A magnetic safety switch under the deck and its magnet in the lid have identical cases, and one holder should serve both. Each machine takes two, so 600 a year.

The case is 36 mm wide, 26 high and 13 deep and weighs 20 g. Two 4.5 mm holes, 22 mm apart, go through it to its flat mounting face. In both places it sits beside an opening in 1.5 mm steel sheet, which is painted later. From that sheet's inner face, the holes are 18 mm away, the case's far end is 25 mm away, and its sensing end stands 1 mm into the opening. The opening's edge is 0.5 mm behind the mounting face at the deck, and 6.5 mm at the lid. Room behind the mounting face is 13.5 mm, and only the case's side can be reached with a tool.

Shut, the two cases are 4 mm apart; the switch is sure to be on only within 8 mm. So neither may shift when the lid is dropped.

A plain angle does this: a foot against the sheet and an upright behind the case. It is lasered from 1.5 mm DC01 and bent once, with a 2 mm inside radius, and the foot is welded to the sheet. A weld can't slip, so the 4 mm gap stays as it was set.

The foot reaches 12.5 mm back from the mounting face. At the lid, where the opening's edge is 6.5 mm away, that still gives 6 mm of seat, and 1 mm of the room is left over. The same foot lies almost wholly on the deck's sheet, so one part fits both places.

The upright is 36 mm wide, like the case, and ends level with it, 25 mm from the sheet. Its two 5.4 mm holes take press-in M4 nuts, because no spanner gets behind it. They lie 18 mm from the foot's outer face, well clear of the bend.

The part in FreeCAD (millimetres):

```python
"""Switch bracket. One hangs under the deck with the lid switch, one stands in the lid with its magnet.

Drawn as it hangs under the deck: the mounting face is y = 0, with the case toward +y;
the holes lie at z = 0 and the sheet's inner face at z = 18.
"""

from math import cos, radians, sin

import FreeCAD as App
import Part
from FreeCAD import Vector

T = 1.5
BEND = 2
BEND_OUT = BEND + T
SWITCH_DROP = 18
SWITCH_TAIL = 7
CLINCH = {3: 4.2, 4: 5.4}  # holes for self-clinching nuts and standoffs


def pairs(*points):
    """Each point and its mirror image across x = 0."""
    return [(side * x, *rest) for x, *rest in points for side in (-1, 1)]


SWITCH_SCREWS = pairs((11, 0))


def bend(radius, *angles):
    """Arc about the bend's axis, through three angles counted from +y toward +z."""
    y, z = -BEND_OUT, SWITCH_DROP - BEND_OUT
    points = [
        Vector(-18, y + radius * cos(radians(a)), z + radius * sin(radians(a)))
        for a in angles
    ]
    return Part.Arc(*points).toShape()


# Section of bent sheet
outer = bend(BEND_OUT, 90, 45, 0)
inner = bend(BEND, 0, 45, 90)
top = Part.makeLine(Vector(-18, -12.5, SWITCH_DROP), Vector(-18, -BEND_OUT, SWITCH_DROP))
rest = Part.makePolygon([
    Vector(-18, 0, SWITCH_DROP - BEND_OUT),
    Vector(-18, 0, -SWITCH_TAIL),
    Vector(-18, -T, -SWITCH_TAIL),
    Vector(-18, -T, SWITCH_DROP - BEND_OUT),
])
front = Part.makePolygon([
    Vector(-18, -BEND_OUT, SWITCH_DROP - T),
    Vector(-18, -12.5, SWITCH_DROP - T),
    Vector(-18, -12.5, SWITCH_DROP),
])
section = Part.Face(Part.Wire([top, outer, *rest.Edges, inner, *front.Edges]))
bracket = section.extrude(Vector(2 * 18, 0, 0))

for x, z in SWITCH_SCREWS:
    hole = Part.makeCylinder(CLINCH[4] / 2, 2 * T, Vector(x, 0, z), Vector(0, -1, 0))
    bracket = bracket.cut(hole)

result = bracket
Part.show(result)
```
